- Front half of the ball joint in an air piston; it also meets the rubber buffer at the end of the stroke.
- Datum: the face that meets the buffer, which is 22 mm outside with a 12 mm hole; 581 N, and 1.3 kN for a moment.
- Ball: 10 mm, polished stainless, nominal centre 7.5 mm behind the datum. Its 7 mm neck comes out through the front and tilts 2 degrees.
- Pull on the ball: 581 N (526 N of load on the rod, and 55 N from the air that gets in behind the ball), and up to 800 N for a moment at the stop.
- Piston coupling: 22 mm outside, mouth 3.2 mm behind the datum, M14 x 1 female thread 8 mm deep.
- A loose rear seat lies in the coupling, front face 9.5 mm behind the datum. It must be clamped hard, but the ball must keep 0.1 mm of end play, half of it here.
- Tightening: 4 N m. Dry lubricant only.
- 1,500 needed yearly; -20 to +90 °C.

Bronze is the partner for a dry stainless ball, so the cap is turned from phosphor bronze, with thread and ball seat in one chucking.

The seat has the ball's own 5 mm radius and lies 0.05 mm forward of the nominal centre, which is half the end play. It bears between 7.8 and 9.8 mm diameter, 28 mm², so the steady pull makes 21 MPa and the stop 29 MPa. Beyond that a 10.4 mm bore clears the ball's equator. The 7.8 mm hole gives the neck 0.4 mm all round.

The end of the M14 spigot has to clamp the rear seat, so the flange stops 0.2 mm short of the coupling's mouth. 4 N m gives about 4 / (0.2 x 0.014) = 1,400 N, well above the pull.

The flange is 22 mm across to cover nearly all of the buffer, which then bears 2.4 MPa under the steady push. Two flats, 20 mm across, take the spanner.

The part in OpenSCAD (millimetres):

```openscad
// Ball cap. Stop face at z = 0. Its seat takes the pull of the ball; its end clamps the pad on the coupling's floor.

$fn = 96;
eps = 0.01;

M14 = 14;
EDGE = 0.3;  // broken edges
LEAD = 0.5;  // lead-in chamfers
BALL_D = 10;
BALL_PLAY = 0.1;
COUPLING_D = 22;
COUPLING_FLATS = 20;
CAP_FLANGE = 3;
CAP_SPIGOT = 6.5;
CAP_HOLE = 7.8;
CAP_BORE = BALL_D + 0.4;  // clears the ball's equator
CAP_BORE_DEPTH = 3;
BALL_DEPTH = 2;  // from the face where cap and pad meet to the ball's centre
M14_RELIEF_D = 12.5;
M14_RELIEF_W = 2;

end = CAP_FLANGE + CAP_SPIGOT;

// What two spanner flats take, above and below the axis.
module flats(across, start, length) {
    for (side = [-1, 1])
        translate([0, side * across, start + length / 2])
            cube([2 * across, across, length + 2 * eps], center = true);
}

// Flange and spigot, with the thread relief between them.
module body() {
    rotate_extrude()
        polygon([
            [0, 0],
            [COUPLING_D / 2 - EDGE, 0],
            [COUPLING_D / 2, EDGE],
            [COUPLING_D / 2, CAP_FLANGE - EDGE],
            [COUPLING_D / 2 - EDGE, CAP_FLANGE],
            [M14_RELIEF_D / 2, CAP_FLANGE],
            [M14_RELIEF_D / 2, CAP_FLANGE + M14_RELIEF_W],
            [M14 / 2, CAP_FLANGE + M14_RELIEF_W],
            [M14 / 2, end - LEAD],
            [M14 / 2 - LEAD, end],
            [0, end]
        ]);
}

module cap() {
    difference() {
        body();
        translate([0, 0, -eps])
            cylinder(d = CAP_HOLE, h = end + 2 * eps);
        translate([0, 0, end - CAP_BORE_DEPTH])
            cylinder(d = CAP_BORE, h = CAP_BORE_DEPTH + eps);
        translate([0, 0, end - BALL_DEPTH - BALL_PLAY / 2])
            sphere(d = BALL_D);
        flats(COUPLING_FLATS, 0, CAP_FLANGE);
    }
}

cap();
```
